- Rear half of a toy robot's right shoulder pod. It turns with the arm and carries the elbow. 100,000 a year.
- Datum: shoulder axis; x outward from the body's middle, z up. The front half meets it in the axis plane.
- Shoulder shaft, 9 mm, with a 12 mm square head at x = 36.1 to 38.1 that drives the pod.
- The arm swings 120° forward and 60° back. The body's stop faces stand straight down and 60° forward of straight up, out to x = 34.1.
- Elbow stub at z = -7.5: 14 mm, with a 16.4 mm flange at x = 42.6 to 45.8. Its two lugs, 48° wide, point up and down to radius 11.6. Outward of the stub the upper arm is a 34 mm ball about x = 70.
- The elbow swings from 16° back to 44° forward, held at 145 mN·m by a 14 x 1.5 O-ring at x = 52, squeezed by a fifth.
- The body's hollow: radius 28.1 about x = 57.5. Two 2.9 mm trim pegs enter from above at x = 50 and 71.
- Two 2.2 x 6.5 mm tapping screws with 4.2 mm heads enter from behind, at x = 49.2, z = -20.3 and at x = 60, z = 18. They bite in the front half's 4.5 mm bosses, which stand 0.8 mm into this half.

Everything that turns here has its axis in the plane where the halves meet. I mould the half in ABS with a straight pull and give it half-bores, so it needs no side cores. The shell is 1.5 mm thick.

Ribs box in the shaft's square head with 0.1 mm a side at the parting, which their draft narrows to 0.04 mm at the head's rear edge, so the head drives the pod without a screw. The stop faces lie 240° apart round the rear and the arm turns 180°, which leaves a lug 60° wide. It overlaps the stops by 1.5 mm.

The elbow's flange pulls against a 1.3 mm rib. A second rib, 3.2 mm thick, holds the O-ring in a 16.4 mm groove: (16.4 - 14) / 2 = 1.2 mm for 1.5 mm cord, the fifth asked. Between the elbow's lugs a block fills 68° to 140° from straight up, which is 24 + 44 and 180 - 24 - 16.

Two screw wells close the pod, and half-holes on top take the trim's pegs.

CAD program (build123d, mm):

```python
"""Right pod back. x points outward as in the brief, but here y is up, counted from the floor, with the shoulder axis at y = 222.5; z points to the rear from the plane where the halves meet."""

import math
from bisect import bisect
from functools import cache
from itertools import accumulate
from typing import NamedTuple
from build123d import *

CUT, COMMON = Mode.SUBTRACT, Mode.INTERSECT
FRONT, BACK = OUTER, INNER = 0, 1
WALL = 1.5
DRAFT = 1.2  # degrees, skins and walls
RIB_DRAFT = 0.6  # degrees, ribs and bosses
SHOULDER_DRAFT = 3  # degrees, on the flanges of shafts that lie in the parting
SHUT_DRAFT = 3  # degrees, at windows where cavity and core shut on each other
COVE, ROOT = WALL / 2, 0.4  # radii in the inside corners of walls and at the roots of bosses
RIB = 1.1
GAP = 0.15  # between mouldings that lie against each other
LEAD_IN = 0.3
CORD, SQUEEZE = 1.5, 0.2  # the O-ring, fitted dry, brakes the elbow with 145 mN m
PILOT_D, PILOT_DEEP, CLEAR_D, BOSS_D = 1.75, 12, 2.5, 4.5
WELL_D, WELL_OUT, WELL_FLOOR, SPIGOT = 4.7, 7, 1.5, 0.8
POD = [(34.5, 207.5, 237.5, 15, 15, 2), (38, 203.2, 241.8, 19.3, 19.3, 2), (43, 199.2, 245.8, 23.3, 23.3, 2), (50, 196.1, 248.9, 26.4, 26.4, 2), (57.5, 195.2, 249.8, 27, 27, 2), (66, 196, 249.3, 26, 26, 2),
       (74, 200, 246.5, 23, 23, 2), (81, 208, 242, 18, 18, 2), (86, 218, 237.5, 11.5, 11.5, 2), (88.5, 225, 234.5, 6, 6, 2)]
SHOULDER_Z = 222.5
ELBOW = (70, 215)
ELBOW_STRAIGHT, ELBOW_BEND = 16, 60  # the upper arm leans back by ELBOW_STRAIGHT at its stop
PEG_D = 3
BEARING_W = 3.2
SHAFT_D, SHAFT_HEAD, SHAFT_X = 9, 12, (19.5, 26.2, 36.1, 38.1)  # its end, shoulder, head and back
STOP_R, STOP_LUG, STOP_X = 10.8, 60, (32.6, 34.1)  # the pod's lug: its radius, its angle, and where it overlaps the torso's stops
BALL_R = 17
MOUTH = [(61.5, 188), (74, 217), (98, 234)]
POD_SCREWS = [(49.2, 202.2), (60, 240.5)]
CREST_PEGS = (50, 71)
STUB_D = 14
STUB_FLANGE_D = 16.4
STUB_FLANGE = (-27.4, -24.2)
STUB_LUG_R = 11.6
STUB_LUG = 24
STUB_RING = -BALL_R - 1


def polar(r, angle, about=(0, 0)):
    return about[0] + r * math.cos(math.radians(angle)), about[1] + r * math.sin(math.radians(angle))


def oblong(x0, y0, x1, y1, r=0):
    return [(x0, y0, r), (x1, y0, r), (x1, y1, r), (x0, y1, r)]


def inset(points, by):
    """The outline (x, y, corner radius) moved inward."""
    ring = list(zip(points[-1:] + points[:-1], points, points[1:] + points[:1]))
    way = math.copysign(1, sum(p[0] * q[1] - q[0] * p[1] for _, p, q in ring))
    moved = []
    for o, p, q in ring:
        a, b = (Vector(*p[:2]) - Vector(*o[:2])).normalized(), (Vector(*q[:2]) - Vector(*p[:2])).normalized()
        shift = Vector(-a.Y - b.Y, a.X + b.X) * (way * by / (1 + a.dot(b)))
        radius = max(p[2] - by * way * math.copysign(1, a.cross(b).Z), 0.2) if len(p) > 2 and p[2] else 0
        moved.append((p[0] + shift.X, p[1] + shift.Y, radius))
    return moved


def contour(points, z=0):
    """A closed wire through (x, y) or (x, y, corner radius)."""
    corners = []
    for o, p, q in zip(points[-1:] + points[:-1], points, points[1:] + points[:1]):
        at = Vector(p[0], p[1], z)
        if len(p) > 2 and p[2]:
            a, b = (Vector(o[0], o[1], z) - at).normalized(), (Vector(q[0], q[1], z) - at).normalized()
            half = math.acos(a.dot(b)) / 2
            corners.append([at + a * (p[2] / math.tan(half)), at + (a + b).normalized() * (p[2] / math.sin(half) - p[2]), at + b * (p[2] / math.tan(half))])
        else:
            corners.append([at])
    edges = []
    for corner, following in zip(corners, corners[1:] + corners[:1]):
        edges += [Edge.make_three_point_arc(*corner)] if len(corner) == 3 else []
        edges.append(Edge.make_line(corner[-1], following[0]))
    return Wire(edges)


def prism(points, z0, z1, draft=DRAFT, true_at=None):
    """A drafted extrusion that narrows from z0 to z1 and has the outline's size at true_at (or z0)."""
    slope, true_at = math.tan(math.radians(draft)) * math.copysign(1, z1 - z0), z0 if true_at is None else true_at
    return Solid.make_loft([contour(inset(points, (z - true_at) * slope), z) for z in (z0, z1)], ruled=True)


def stroke(path, width):
    """The outline of a band along an open path."""
    ways = [(Vector(*q) - Vector(*p)).normalized() for p, q in zip(path, path[1:])]
    sides = [Vector(-a.Y - b.Y, a.X + b.X) * (width / 2 / (1 + a.dot(b))) for a, b in zip(ways[:1] + ways, ways + ways[-1:])]
    return [(p[0] + s.X, p[1] + s.Y) for p, s in zip(path, sides)] + [(p[0] - s.X, p[1] - s.Y) for p, s in zip(path, sides)][::-1]


def rib(path, z0, z1, thick=RIB):
    """A rib along a path: its tip at z0, its root at z1."""
    return prism(stroke(path, thick), z0, z1, -RIB_DRAFT)


def post(at, d, z0, z1, draft=RIB_DRAFT):
    """A round boss or core pin of diameter d at z0 that thickens toward z1."""
    foot = Plane((at[0], at[1], z0), x_dir=(1, 0, 0), z_dir=(0, 0, z1 - z0))
    if not draft:
        return Solid.make_cylinder(d / 2, abs(z1 - z0), foot)
    return Solid.make_cone(d / 2, d / 2 + abs(z1 - z0) * math.tan(math.radians(draft)), abs(z1 - z0), foot)


def pin(at, d, z0, z1):
    return post(at, d, z0, z1, 0)


def peg(at, d, root, tip, draft=0, lead=LEAD_IN):
    """A pin with a lead-in at its tip, where its diameter is d."""
    foot = d / 2 + abs(tip - root) * math.tan(math.radians(draft))
    return turned([(0, root), (foot, root), (d / 2, tip - math.copysign(lead, tip - root)), (d / 2 - lead, tip), (0, tip)], at)


def turned(profile, at=(0, 0), along="Z"):
    """A body of revolution from (radius, place on the axis, corner radius) about an axis through at."""
    solid = Solid.revolve(Face(Plane.XZ * contour(profile)), 360, Axis.Z)
    way = {"Z": Rot(0, 0, 0), "X": Rot(0, 90, 0), "-X": Rot(0, -90, 0) * Rot(0, 0, 180), "Y": Rot(-90, 0, 0) * Rot(0, 0, 90)}[along]
    return Pos(*at) * way * solid


def stepped(steps, at=(0, 0), along="X", draft=SHOULDER_DRAFT, cutter=False):
    """A shaft in the parting plane from (diameter, from, to). Its shoulders are drafted by taking plastic away."""
    radii, places = [0, *(d / 2 for d, _, _ in steps), 0], [steps[0][1], *(end for _, _, end in steps)]
    profile = []
    for a, b, place in zip(radii, radii[1:], places):
        lean = (b - a) * math.tan(math.radians(draft))
        profile += [(r, place + lean * ((r == max(a, b)) - cutter)) for r in (a, b)]
    return turned(profile, at, along)


def bore(steps, at=(0, 0), along="X"):
    return stepped(steps, at, along, cutter=True)


def ring_seat(d, middle):
    """The steps of the groove that squeezes an O-ring onto a shaft."""
    return [(d + 2 * CORD * (1 - SQUEEZE), middle - 0.63 * CORD, middle + 0.63 * CORD)]


def ball(at, r):
    return Pos(*at) * Rot(0, 90, 0) * Solid.make_sphere(r)


def above(z=0):
    return Solid.make_box(600, 600, 100, Plane((-300, -300, z)))


def curve_through(rows, count):
    """Rows at even steps on curves that pass through the given ones and never overshoot them."""
    steps = [math.hypot(b[0] - a[0], max(abs(v - u) for u, v in zip(a[1:4], b[1:4]))) for a, b in zip(rows, rows[1:])]
    rates = [[(v - u) / h for u, v in zip(a, b)] for a, b, h in zip(rows, rows[1:], steps)]
    slopes = [rates[0], *([2 * p * q / (p + q) if p * q > 0 else 0 for p, q in zip(a, b)] for a, b in zip(rates, rates[1:])), rates[-1]]
    run, out = [0, *accumulate(steps)], []
    for i in range(count):
        s = i * run[-1] / (count - 1)
        k = min(bisect(run, s) - 1, len(steps) - 1)
        t, h = (s - run[k]) / steps[k], steps[k]
        out.append([(1 + 2 * t) * (1 - t) ** 2 * a + t * (1 - t) ** 2 * h * p + t * t * (3 - 2 * t) * b + t * t * (t - 1) * h * q for a, b, p, q in zip(rows[k], rows[k + 1], slopes[k], slopes[k + 1])])
    return out


def sunk(rows, depth):
    """The rows of the surface that lies depth under the skin (over it, if negative)."""
    fine, out = curve_through(rows, 900), []
    low, high = fine[0][0], fine[-1][0]
    inner, outer = (max, min) if depth > 0 else (min, max)
    for row in fine[::15] + fine[-1:]:
        v = low + 0.97 * depth + (row[0] - low) * (1 - 1.94 * depth / (high - low))
        near = [(r, math.copysign(math.sqrt(depth**2 - (r[0] - v) ** 2), depth)) for r in fine if abs(r[0] - v) < abs(depth)]
        out.append((v, inner(r[1] + d for r, d in near), outer(r[2] - d for r, d in near), outer(r[3] - d for r, d in near), row[4]))
    return out


def section(v, u0, u1, depth, n, tilt, skirt):
    """Half a superellipse across the skin; it begins a skirt below the parting and leans by the draft."""
    middle, half, high = (u0 + u1) / 2, (u1 - u0) / 2, depth + skirt
    lean = math.tan(math.radians(DRAFT)) * high
    turns = [k * math.pi / 400 for k in range(401)]
    rise = [math.sin(t) ** (2 / n) if 0 < k < 400 else 0 for k, t in enumerate(turns)]
    fine = [(middle + (half - lean * r) * math.copysign(abs(math.cos(t)) ** (2 / n), math.cos(t)), high * r - skirt) for t, r in zip(turns, rise)]
    run = [0, *accumulate(math.dist(a, b) for a, b in zip(fine, fine[1:]))]
    spots = [(bisect(run, s := run[-1] * k / 12) - 1, s) for k in range(1, 12)]
    flat = [fine[0], *([a + (b - a) * (s - run[i]) / (run[i + 1] - run[i]) for a, b in zip(fine[i], fine[i + 1])] for i, s in spots), fine[-1]]
    points = [Vector(u, v + tilt * h, h) for u, h in flat]
    ways = [Vector(-lean, way * high * tilt, way * high).normalized() * (run[-1] / 12) for way in (1, -1)]
    return Wire([Edge.make_spline(points, ways, parameters=list(range(13)), scale=False), Edge.make_line(points[-1], points[0])])


def skin(table, half=0, depth=0, count=22):
    """One half of a sculpted body, or the body that lies depth inside it."""
    rows = [(*r[:3], r[3 + half], r[5]) for r in table]
    rows = curve_through(sunk(rows, depth) if depth else rows, count)
    slope = math.tan(math.radians(DRAFT))
    return Solid.make_loft([section(*r, slope * (1 - 2 * k / (count - 1)), 0.8 + 0.15 * depth) for k, r in enumerate(rows)])


def fan(at, r, a0, a1):
    return [at, *(polar(r, a0 + (a1 - a0) * k / 6, at) for k in range(7))]


def sector(r, a0, a1, start, end, at=(0, 0), along="X", cutter=False):
    """A wedge about an axis in the parting plane; its angles rise from the parting."""
    wedge = prism(fan((0, 0), 2 * r, a0, a1), start - 1, end + 1, 0) & stepped([(2 * r, start, end)], along="Z", cutter=cutter)
    way = {"X": Plane((0, 0, 0), x_dir=(0, 1, 0), z_dir=(1, 0, 0)), "Y": Plane((0, 0, 0), x_dir=(-1, 0, 0), z_dir=(0, 1, 0))}[along]
    return Pos(*at) * Location(way) * wedge


def pilot(at, mouth, end):
    """The drafted core hole for a tapping screw."""
    return post(at, PILOT_D, mouth, end, -RIB_DRAFT)


def add_bosses(places, tip=0, deep=PILOT_DEEP):
    """In a hollow: bosses that stand down to tip. Those that reach the parting go on as spigots."""
    add([post(at, BOSS_D, tip, 40) for at in places], mode=CUT)
    add([pilot(at, tip - (0.1 if tip else SPIGOT + 0.1), tip + deep) for at in places])


def round_roots(hollow, r=ROOT):
    """In a hollow: a radius where the ribs, bosses or walls that were last set in it meet the shell."""
    fillet([edge for edge in hollow.edges(Select.NEW) if edge.bounding_box().max.Z > GAP], r)


def add_wells(places):
    """In a hollow: the walls of the screw wells, with seats for the spigots of the other half."""
    add([post(at, WELL_OUT, 0, 40) for at in places], mode=CUT)
    add([pin(at, d, -1, end) for at in places for d, end in ((BOSS_D + GAP, SPIGOT), (CLEAR_D, SPIGOT + WELL_FLOOR + 1))])


def spigots(places):
    return [peg(at, BOSS_D, 0, -SPIGOT) - pilot(at, -SPIGOT - 0.1, 1) for at in places]


def wells(places):
    return [post(at, WELL_D, SPIGOT + WELL_FLOOR, 45) for at in places]


class Forms(NamedTuple):
    """A moulding: the body that the cavity forms, what the core leaves hollow in it, what stands into the core, the cavity's pins that reach past the parting, what is moulded in, and the core's saddles that stand out through windows."""

    outside: Part
    hollow: Part = None
    lugs: tuple = ()
    pins: tuple = ()
    inserts: tuple = ()
    saddles: tuple = ()


def leaning(core, *outlines, parting=0):
    """Saddles: the core where it runs on past the piece, up to outlines that lean so that the cavity can shut on them."""
    return [core & prism(points, parting, parting + 30, SHUT_DRAFT) for points in outlines]


def moulded(forms):
    with BuildPart() as piece:
        add(forms.outside)
        if forms.hollow:
            add(forms.hollow, mode=CUT)
        if forms.lugs:
            add(forms.lugs)
        if forms.pins or forms.inserts:
            add([*forms.pins, *forms.inserts], mode=CUT)
    return piece.part


def pod_skin(depth=0):
    return Rot(0, 0, -90) * skin([(x, -top, -bottom, *rest) for x, bottom, top, *rest in POD], FRONT, depth)


def pod_mouth(back=0):
    """What opens the pod toward the elbow; it leans, so that the rim is bevelled."""
    wires = []
    for z, lean in ((-2, back - 0.5), (32, back + 8)):
        a, b, c, d = (Vector(x - 0.8 * lean, y + 0.6 * lean, z) for x, y in (*MOUTH, (110, 185)))
        wires.append(Wire([Edge.make_three_point_arc(a, b, c), Edge.make_line(c, d), Edge.make_line(d, a)]))
    return Solid.make_loft(wires, ruled=True)


@cache
def pod_forms(half):
    x, z = ELBOW
    flange = (x + STUB_FLANGE[0], x + STUB_FLANGE[1])
    stops = (STUB_LUG + ELBOW_BEND - ELBOW_STRAIGHT, STUB_LUG + ELBOW_STRAIGHT)  # of the lower lug; the upper one runs into the other half
    key, back = SHAFT_HEAD / 2 + 0.65, SHAFT_X[3] + 0.85
    with BuildPart() as outside:
        add(pod_skin())
        add(pod_mouth(), mode=CUT)
        add(above(), mode=COMMON)
        if half == BACK:
            add(sector(STOP_R, 0, STOP_LUG, STOP_X[0], POD[0][0] + 0.8, (0, SHOULDER_Z)))
            add(wells(POD_SCREWS), mode=CUT)
    with BuildPart() as hollow:
        add(pod_skin(WALL))
        add(pod_mouth(WALL), mode=CUT)
        round_roots(hollow, COVE)
        add(rib([(35, SHOULDER_Z - key), (back, SHOULDER_Z - key), (back, SHOULDER_Z + key), (35, SHOULDER_Z + key)], 0, 30), mode=CUT)
        add([rib([(at, 195), (at, z + 10.5)], 0, 30, thick) for at, thick in ((flange[1] + 0.85, 1.3), (x + STUB_RING, BEARING_W))], mode=CUT)
        add(prism(oblong(flange[0] + 0.4, 195, flange[1] + 0.6, z + 10.5), 0, 30, -RIB_DRAFT), mode=CUT)
        add([sector(STUB_LUG_R + 0.4, a0, a1, flange[0] - 1, flange[1] + 0.1, (0, z), cutter=True) for a0, a1 in ((180 - stops[half], 185), (-5, stops[1 - half]))])
        add(bore([(STUB_FLANGE_D + 0.6, flange[0] - 1, flange[1] + 0.1), (STUB_D + GAP, flange[1] + 0.1, x - BALL_R + 2)], (0, z)))
        add(bore(ring_seat(STUB_D, x + STUB_RING), (0, z)))
        add([ball(ELBOW, BALL_R + 0.3), bore([(SHAFT_D + GAP, STOP_X[0] - 1, 37)], (0, SHOULDER_Z))])
        add([bore([(PEG_D, 244, 255)], (at, 0), "Y") for at in CREST_PEGS])
        (add_bosses if half == FRONT else add_wells)(POD_SCREWS)
    return Forms(outside.part, hollow.part, spigots(POD_SCREWS) if half == FRONT else (), saddles=leaning(hollow.part, oblong(STOP_X[0] - 0.4, SHOULDER_Z - 6, 36.5, SHOULDER_Z + 6)))


@cache
def make_right_pod_back():
    return moulded(pod_forms(BACK))


result = make_right_pod_back()
```
